We need a piece that keeps a swinging link on its bush. The bush ends in a plain seat 10.035 mm across (js7) and 4 mm long, with a step to 10.94 mm behind it. The link sits on that step, flush with its end. Its eye is 11 mm.

A wave washer behind the link pushes it against your piece with 45 N all the time, while the link swings 49 degrees and back on every stroke. The ring has to stay put with a good margin over that force. It must not close the bush's 8 mm bore onto the 7.94 mm rod inside.

Indoors, lightly greased. Four per lift makes 4,000 a year.

The seat is plain, so the ring holds by a press fit. Its bore is reamed to 10 H7, nominally 0.035 under the seat. I estimate that the loosest pair holds about 280 N against the 45 N, and that the tightest still leaves the bush some play on the rod. Both are to be tested by pushing rings off and turning the bush on a rod.

At 14 mm outside, the flat face overlaps the 11 mm eye by 1.2 mm all round, after the edge chamfer. The wall is 2 mm. The length of 4 mm uses the whole seat and ends flush with it.

Both ends carry the same 0.3 mm chamfers, so the ring starts easily on the seat and cannot go on the wrong way round. It is turned from free-cutting steel and blackened.

The part in FreeCAD (millimetres):

```python
"""Keeper ring."""

import FreeCAD as App
import Part
from FreeCAD import Vector

LEAD_IN = 0.3
KEEPER_D, KEEPER_L = 14, 4
KEEPER_BORE = 10


def half_section(points):
    """The (r, z) outline of a round piece, for revolving about Z."""
    corners = [Vector(r, 0, z) for r, z in points]
    return Part.Face(Part.makePolygon(corners + corners[:1]))


def tube_outline(bore, outside, length, lead=LEAD_IN):
    r, R = bore / 2, outside / 2
    return [(r + lead, 0), (R - lead, 0), (R, lead), (R, length - lead), (R - lead, length), (r + lead, length), (r, length - lead), (r, lead)]


piece = half_section(tube_outline(KEEPER_BORE, KEEPER_D, KEEPER_L)).revolve(Vector(0, 0, 0), Vector(0, 0, 1), 360)

result = piece
Part.show(result)
```
